An orbital shaker's drive plate rides on three crank posts. One post locates it rigidly. At the other two, this part holds the bearing under the plate but lets it shift, because crank centres and throws never match exactly. Datum: the post bearing's axis on the plate's underside, z down.

- Bearing: 8 × 22 × 7 mm, z = 0 to 7. It must be able to move 0.3 mm every way and tilt slightly.
- An O-ring, 21.5 × 2 mm, centres it. Fully shifted, it pushes with about 47 N (155 N/mm × 0.3 mm, estimate).
- Plate: 18 mm opening over the bearing; three holes for M3 screws on a 32 mm circle, one towards the back.
- Crank: an 11 mm shoulder rises to the bearing from a 32 mm web at z = 9.5.
- A counterweight's rim passes 22 mm from the axis.
- Removing the tray pulls the plate up with at most 80 N; it must stay on its bearings.
- Quantity: 3,000 a year.

The bearing must float sideways yet never let the plate lift off. A round cup does both, turned from 6061-T6 aluminium, with its screw holes drilled and tapped afterwards.

The bore is 22.6 mm, which gives the 22 mm bearing its 0.3 mm all round. If the O-ring gives way further, the bore stops the bearing. The groove is 25.4 mm across, so the 2 mm cord has 1.7 mm of depth and is squeezed by 15%. Its width of 2.65 mm leaves room for the rubber to bulge.

The bore is 7.2 mm deep for a 7 mm bearing, so the bearing can tilt. Below it, a 1.5 mm lip with an 18 mm opening reaches 2 mm under the outer ring and holds the plate down. The crank's 11 mm shoulder passes through freely.

The total height of 8.7 mm clears the crank's web by 0.8 mm. At 38 mm outside diameter, the counterweight passes with 3 mm to spare, and the M3 threads still have 1.5 mm of metal outside them.

The part in FreeCAD (millimetres):

```python
"""Idler housing. Its bearing floats in an O-ring, which takes up the differences between the three cranks."""

import math
import FreeCAD as App
import Part
from FreeCAD import Vector

RACE = 22
BEARING_W = 7
SEAT_D = RACE - 0.01
CUP_D, CUP_LIP, CUP_EYE, LEAD_IN, LEAD_L = 38, 1.5, 18, 0.3, 0.8  # outside diameter, lip, opening, and the lead-in's width and length
HOUSING_PCD = 32
FLOAT_D, FLOAT_H = RACE + 0.6, BEARING_W + 0.2  # room for an idler's post bearing to shift and tilt in its O-ring
O_GROOVE_D = 25.4
O_GROOVE_W = 2.65


def circle_of(pcd, count, start=90):
    return [Vector(pcd / 2 * math.cos(a), pcd / 2 * math.sin(a), 0) for a in (math.radians(start + 360 * k / count) for k in range(count))]


HOUSING_SCREWS = circle_of(HOUSING_PCD, 3)


def bearing_seat(d, depth):
    """The room for a bearing, with a lead-in at its mouth on z = 0."""
    return turned((0, 0), (d / 2 + LEAD_IN, 0), (d / 2, LEAD_L), (d / 2, depth), (0, depth))


def cup(length, d, depth):
    body = Part.makeCylinder(CUP_D / 2, length)
    body = body.makeChamfer(0.3, [e for e in body.Edges if isinstance(e.Curve, Part.Circle)])
    body = body.cut(Part.makeCylinder(CUP_EYE / 2, length))
    return body.cut(bearing_seat(d, depth))


def make_post_housing(d=SEAT_D, depth=BEARING_W):
    """Holds a 608 bearing between its lip and the drive plate."""
    length = depth + CUP_LIP
    screws = [Part.makeCylinder(3 / 2, length, p) for p in HOUSING_SCREWS]  # M3
    return cup(length, d, depth).cut(screws)


def turned(*points):
    """The body of a half section (r, z) about z."""
    outline = [Vector(r, 0, z) for r, z in points]
    face = Part.Face(Part.makePolygon(outline + outline[:1]))
    return face.revolve(Vector(0, 0, 0), Vector(0, 0, 1), 360)


housing = make_post_housing(FLOAT_D, FLOAT_H)
o_groove = Part.makeCylinder(O_GROOVE_D / 2, O_GROOVE_W, Vector(0, 0, (BEARING_W - O_GROOVE_W) / 2))

result = housing.cut(o_groove)
Part.show(result)
```
